A linear drive on a leg brace hangs from a fixed 8 mm steel pin that runs across the leg, and must be free both to swing about it by some 15° and to lean sideways by up to 6°. The link between them has 12.3 mm of room along that pin. Below it the drive's head plate, 14 mm thick with its top 10 mm under the pin's axis, has a window 18 mm across the leg and 18.1 mm fore and aft, crossed fore and aft by a 6 mm hardened dowel 17 mm under the axis. Push and pull reach 1,160 N, indoors, with no seals; the need is five a year.

Both pins are steel and both movements are slow, so the link can be its own bearing. I mill it from phosphor bronze and ream both bores, which saves two bushes that would hardly fit.

It is 12 mm thick, so the upper pin presses with 1,160 / (8 x 12) = 12 MPa. Fore and aft it fills the window at 18 mm with 0.1 mm of play; the dowel presses with 11 MPa, and the plate cannot slide along it. Across the leg the 12 mm leave 3 mm on each side in the window, ample for the lean.

The block reaches 24 mm below the upper axis, level with the plate's underside, which leaves 4 mm of bronze under the dowel. The top corners are rounded, and the mouths of the upper bore chamfered.

The part in build123d (millimetres):

```python
"""Head lug. The cardan's middle: it swings on the upper pin, and the head plate leans on the cross pin below."""

from build123d import *

LEAD_IN = 0.3
PIN_D = 8
LUG_T = 12
LUG_BORE = PIN_D + 0.02
PIN_RISE = 10
HEAD_T = 14
LUG_L = 18
LUG_DROP = PIN_RISE + HEAD_T / 2
LUG_PIN_BORE = 6.05
FROM_TOP = (Align.CENTER, Align.CENTER, Align.MAX)
FLIP = Rot(180, 0, 0)


def lead_in(d, top, bottom=None):
    """Chamfers the mouths of a bore on the Z axis."""
    with Locations(Pos(0, 0, top), *([Pos(0, 0, bottom) * FLIP] if bottom is not None else [])):
        Cone(d / 2 - 1, d / 2 + LEAD_IN, 1 + LEAD_IN, align=FROM_TOP, mode=Mode.SUBTRACT)


with BuildPart() as lug:
    with BuildSketch() as outline:
        with Locations((0, LUG_L / 2)):
            Rectangle(LUG_L, LUG_L / 2 + PIN_RISE + HEAD_T, align=(Align.CENTER, Align.MAX))
        fillet(outline.vertices().group_by(Axis.Y)[-1], 4)
        Circle(LUG_BORE / 2, mode=Mode.SUBTRACT)
    extrude(amount=LUG_T / 2, both=True)
    lead_in(LUG_BORE, LUG_T / 2, -LUG_T / 2)
    with Locations(Pos(0, -LUG_DROP) * Rot(0, 90, 0)):
        Hole(LUG_PIN_BORE / 2)

result = lug.part
```
